We need the main plate of a small ducted camera drone. It carries four motors and everything between them.

From the craft's centre, nose toward -y:
- Motors at (±59, ±47.5), flange 17 mm, four M2 screws on a 12 mm circle, on the x and y directions. A screw head in the motor's axis dips just below the mounting face and must be reachable from below.
- M2 standoffs at (±14, ±83) and (±28.5, 0).
- Electronics on M2 screws at (±18, -4), (0, 14) and (0, -22); a small board at (±8, 77.5).
- From each motor a wire cover 7.6 mm wide runs inward at 45°.
- The guards' round walls stand on the plate, their inner faces 46.5 mm from each motor's axis.
- The action camera's mount, on the deck above, has M2 screws at (0, -67.5) and (±7, -44); this plate repeats their holes.

Each motor lifts with 9 N; landing on one foot pushes up 73 N. Blades sweep 44.2 mm round each motor, and only the motors' supports may cross that stream. The electronics need cooling air. Crashes will break plates, so cheap matters more than stiff. 5,000 a year.

A flat plate can be routed whole from sheet, with no joints at the arms. Phenolic laminate is cheap to replace; carbon would be about seven times stiffer at a much higher price.

I take 3.5 mm. Two struts reach each motor, spread by 82°, so that they brace each other in the plate's plane. The inner one is 7.8 mm wide to carry the wire cover, the other 7 mm. Half the thrust, 4.5 N, on a 46.5 mm lever gives 209 N mm over 14.3 mm³, or 15 MPa. The motor rises about 0.7 mm. A landing on one foot brings about 120 MPa, near the laminate's limit. Both need a test.

Each motor sits on an eight-sided seat, 20 mm across, with a 7 mm hole for the axis screw. Vents in the spine let air through. All inside corners have at least 1.1 mm radius for the cutter, and the lower outer edges a 0.5 mm chamfer.

CAD program (build123d, mm):

```python
"""Bottom plate."""

import functools
import math
from build123d import *

MOTOR_X, MOTOR_Y = 59, 47.5
BOTTOM_T = 3.5
END_POST_X, END_POST_Y, SIDE_POST_X = 14, 83, 28.5
M2_CLEAR = 2.2
ROUTED_R = 1.1  # least corner radius in the plates
PLATE_END = 85.8
PLATE_SIDE = 31.5
PLATE_CHAMFER = 0.5
INNER_STRUT_W, INNER_STRUT_ANGLE, OUTER_STRUT_W, OUTER_STRUT_ANGLE = 7.8, 45, 7, 37
SEAT_R, SEAT_FLAT, SEAT_HOLE = 10, 2.2, 7
NOSE_EDGE = [(0, -82.5), (4.5, -82.5), (8.5, -PLATE_END), (16, -PLATE_END)]
REAR_VENTS = [[(0, 22.5), (9.5, 29.5), (8, 38), (0, 34.5)], [(0, 39), (7, 42.5), (7, 53), (0, 50)], [(0, 54), (7, 57), (8.5, 62), (0, 66.5)]]
FRONT_VENTS = [[(0, -26.5), (3.5, -25.5), (9.5, -31.5), (8, -40), (0, -36.5)], [(0, -40.5), (3.5, -41.5), (4, -46.5), (7, -48), (7, -55), (0, -52)], [(0, -56), (7.5, -59.5), (8.5, -66), (0, -63)]]
BOTTOM_END_VENTS = [[(1.3, 70), (9.5, 65.5), (10.5, 70), (4, 79), (1.3, 79)], [(1.5, -72), (10, -68), (13, -77), (1.5, -77)]]
STACK_Y, STACK_PITCH, SPARE_PITCH = -4, 25.5, 20  # the 25.5 and 20 mm square flight stack patterns
USB_SCREW_X, USB_SCREW_Y = 8, 77.5
DUCT_R = 46.5
MOTOR_PCD = 12
ROTORS = [("front left", 1, -1, -1, 90), ("front right", -1, -1, 1, 89), ("rear right", -1, 1, -1, 28), ("rear left", 1, 1, 1, 35)]
MOUNT_SCREWS = [(0, -67.5), (-7, -44), (7, -44)]
MOTORS = [(side * MOTOR_X, end * MOTOR_Y) for _, side, end, _, _ in ROTORS]
NOSE_POSTS = [(-END_POST_X, -END_POST_Y), (END_POST_X, -END_POST_Y)]
TAIL_POSTS = [(-END_POST_X, END_POST_Y), (END_POST_X, END_POST_Y)]
SIDE_POSTS = [(-SIDE_POST_X, 0), (SIDE_POST_X, 0)]
POSTS = NOSE_POSTS + TAIL_POSTS + SIDE_POSTS
USB_SCREWS = [(-USB_SCREW_X, USB_SCREW_Y), (USB_SCREW_X, USB_SCREW_Y)]


def polar(radius, angle, centre=(0, 0)):
    return (centre[0] + radius * math.cos(math.radians(angle)), centre[1] + radius * math.sin(math.radians(angle)))


STACK_SCREWS = [polar(STACK_PITCH / math.sqrt(2), angle, (0, STACK_Y)) for angle in (0, 90, 180, 270)]
BASE_SCREWS = [polar(MOTOR_PCD / 2, angle) for angle in (0, 90, 180, 270)]
MOTOR_SCREWS = [(x + dx, y + dy) for x, y in MOTORS for dx, dy in BASE_SCREWS[0::2]]
FOOT_SCREWS = [(x + dx, y + dy) for x, y in MOTORS for dx, dy in BASE_SCREWS[1::2]]
FRONT_DUCT = (MOTOR_X, -MOTOR_Y)


def across(half):
    """The corners of a whole outline from those of its +x half."""
    return half + [(-x, y) for x, y in reversed(half) if x]


def outline(points, radius=0, plane=Plane.XY):
    """A polygon with rounded corners."""
    turns = lambda a, b, c: abs((b[0] - a[0]) * (c[1] - b[1]) - (b[1] - a[1]) * (c[0] - b[0])) > 1e-6
    corners = [b for a, b, c in zip(points[-1:] + points[:-1], points, points[1:] + points[:1]) if turns(a, b, c)]
    if sum(a[0] * b[1] - a[1] * b[0] for a, b in zip(corners, corners[1:] + corners[:1])) < 0:
        corners.reverse()
    with BuildSketch(plane) as sketch:
        Polygon(*corners, align=None)
        if radius:
            fillet(sketch.vertices(), radius)
    return sketch.sketch


def seat_plan(scale_by=1):
    r, flat = SEAT_R * scale_by, SEAT_FLAT * scale_by
    return across([(flat, -r), (r, -flat), (r, flat), (flat, r)])


@functools.cache
def bottom_plan():
    """The bottom plate with its strut windows: a waisted spine and two struts to each motor seat."""
    strut_l = math.hypot(MOTOR_X - END_POST_X, MOTOR_Y - END_POST_Y) - 2
    with BuildSketch() as plan:
        add(outline([*NOSE_EDGE, (19, -80), (PLATE_SIDE, -70), (PLATE_SIDE, 0), (0, 0)]))
        with Locations(FRONT_DUCT):
            Circle(DUCT_R, mode=Mode.SUBTRACT)
            Rectangle(strut_l, OUTER_STRUT_W, rotation=180 + OUTER_STRUT_ANGLE, align=(Align.MIN, Align.CENTER))
            Rectangle(strut_l, INNER_STRUT_W, rotation=180 - INNER_STRUT_ANGLE, align=(Align.MIN, Align.CENTER))
            add(outline(seat_plan()))
            Rectangle(SEAT_R, SEAT_R, align=(Align.MAX, Align.CENTER))
        mirror(about=Plane.XZ)
        mirror(about=Plane.YZ)
        fillet(plan.vertices(), ROUTED_R)
    return plan.sketch


with BuildPart() as part:
    with BuildSketch():
        add(bottom_plan())
        for vent in REAR_VENTS + FRONT_VENTS:
            add(outline(across(vent), ROUTED_R), mode=Mode.SUBTRACT)
        for vent in BOTTOM_END_VENTS:
            for side in (1, -1):
                add(outline([(side * x, y) for x, y in vent], ROUTED_R), mode=Mode.SUBTRACT)
    extrude(amount=BOTTOM_T)
    underside = part.faces().sort_by(Axis.Z)[0]
    strut_windows = [wire for wire in underside.inner_wires() if abs(wire.center().X) > END_POST_X]
    chamfer([edge for wire in (underside.outer_wire(), *strut_windows) for edge in wire.edges()], PLATE_CHAMFER)
    with Locations(*MOTORS):
        Hole(SEAT_HOLE / 2)
    with Locations(*POSTS, *STACK_SCREWS, *MOTOR_SCREWS, *FOOT_SCREWS, *USB_SCREWS, *MOUNT_SCREWS):
        Hole(M2_CLEAR / 2)
    with Locations((0, STACK_Y)):
        with GridLocations(SPARE_PITCH, SPARE_PITCH, 2, 2):
            Hole(M2_CLEAR / 2)

result = part.part
```
